A harness rises out of a vertical pipe in the middle of a robot's turning axis. Dirt must be kept from falling down the pipe, without hindering the cables.

- Seat: a round recess, 68 mm in diameter and 7 mm deep, open at the top. Its floor is the flange of a plastic bell mouth.
- The bell mouth's throat is 36 mm wide, and the harness 23 mm. The harness can thus lean 6.5 mm off centre.
- It twists and slides here as the axis turns 180° each way, all day.
- The harness is in place before this part goes on, and can't be unplugged for it.
- Nothing may stand above the recess.
- Weld dust, a little oil, 5 to 45 °C.
- Make 300 a year.

It is a loose cover, not a clamp: the harness must turn freely in it. A disc of 5 mm NBR sheet lies 2 mm below the recess's rim and needs only a cutting tool.

The disc is 69 mm across, 1 mm over its seat, and stays in by that squeeze.

A hole of 27 mm would leave 2 mm open round a centred harness. One that leans 6.5 mm would have to push the hole's edge 4.5 mm aside, and would leave 8.5 mm open on the far side, where weld dust falls through. Lips cut into the edge would give way, but could fold up out of the recess. The hole is therefore plain and 38 mm wide: a leaning harness needs 23 + 2 x 6.5 = 36 mm. The squeeze narrows the hole by about 1 mm, to 37 mm, so that (37 - 36) / 2 = 0.5 mm stays free beside the harness. Round the hole, a rim of 15.5 mm carries the press fit.

One cut goes through the rim to the edge. The cap is opened there, put round the laid harness and pressed in; the recess then holds the 0.5 mm slit together.

A second disc, loose on top of the cap, keeps the weld dust out: 1 mm NBR, 54 mm across, with a 24 mm hole and one slit. It is a piece of its own, with its own drawing, and every cap needs one: without it, the cap's hole stays open round the harness. Its top lies 1 mm below the recess's rim. The harness slides up and down through it without lifting it, but pushes it along sideways. It can move (68 - 54) / 2 = 7 mm each way, and on the far side still reaches 27 - 7 = 20 mm from the middle, past the edge of the pressed-in cap's hole at 37 / 2 = 18.5 mm. So it covers that hole at every lean. At most 1 mm beside the harness and the disc's own 0.5 mm slit then stay open, where a little fine dust can still pass.

The model of the cap, in CadQuery:

```python
"""Pipe cap. Slit, to go loosely round the harness; it carries a loose disc, a piece of its own, which covers its hole."""

import cadquery as cq

PIPE_SEAT_D = 68
BASE_HARNESS_D = 23
SQUEEZE = 1  # on the disc's diameter, over that of its seat
GROMMET_T = 5
CAP_HOLE_D = BASE_HARNESS_D + 2 * (6.5 + 1)  # 1 more than the harness's full lean of 6.5; the squeeze takes about half of that

cap = (
    cq.Workplane("XY")
    .circle((PIPE_SEAT_D + SQUEEZE) / 2)
    .circle(CAP_HOLE_D / 2)
    .extrude(GROMMET_T)
    .cut(cq.Workplane("XY").box(PIPE_SEAT_D, 0.5, GROMMET_T, centered=(False, True, False)))
)

result = cap
```
